When the bed of our cutting tank is fully loaded, its floor sags and the side walls lean inward. A prop between the posts inside the tank must stop that.

Measure x from the tank's centre line and z from the ground. The middle post is 80 mm square, with its face at x = 40. The wall post is 50 mm square, with its face at x = 815. Both are steel tube with 5 mm walls and corners rounded to 10 mm outside, and the prop sits on their centre lines at z = 450.

I estimate the compression at 20 kN. The prop should shorten by no more than 0.15 mm under it. It stands under water with garnet in it, and is painted with the tank. Quantity: 600 a year.

Stiffness decides this piece. Buckling is remote at such a short length, so what matters is the steel area over the 775 mm between the posts.

A 50 x 50 x 5 hollow section in S235 has about 836 mm². That gives 836 x 206,000 / 775 = 222 kN/mm, so 20 kN shortens it by 0.09 mm. The stress is only 24 MPa.

The 50 mm width matches the wall post, so the side walls of the two tubes line up and the force doesn't have to bend the post's face. On the 80 mm post, 5 mm of flat remains on each side for the weld.

Both ends are sawn square, with no holes. Welding all round closes the tube against the water. The wall post's rounded corners fall away under the prop's side walls, by 1.3 mm at their inner faces and 10 mm at their outer ones, so the weld must fill that groove to carry the force and keep the water out.

The part in build123d (millimetres):

```python
"""Strut, drawn along x about its own middle, which stands at x = 427.5, z = 450 in the tank."""

from build123d import *

TUBE_WALL = 5
WALL_POST = 50
WALL_POST_X = 840
MIDDLE_POST = 80
STRUT_L = WALL_POST_X - (WALL_POST + MIDDLE_POST) / 2
w = WALL_POST
h = WALL_POST
wall = TUBE_WALL
length = STRUT_L
r = None

r = r or 2 * wall
with BuildPart() as tube:
    with BuildSketch(Plane.YZ):
        RectangleRounded(w, h, r)
        RectangleRounded(w - 2 * wall, h - 2 * wall, r - wall, mode=Mode.SUBTRACT)
    extrude(amount=length / 2, both=True)

result = tube.part
```
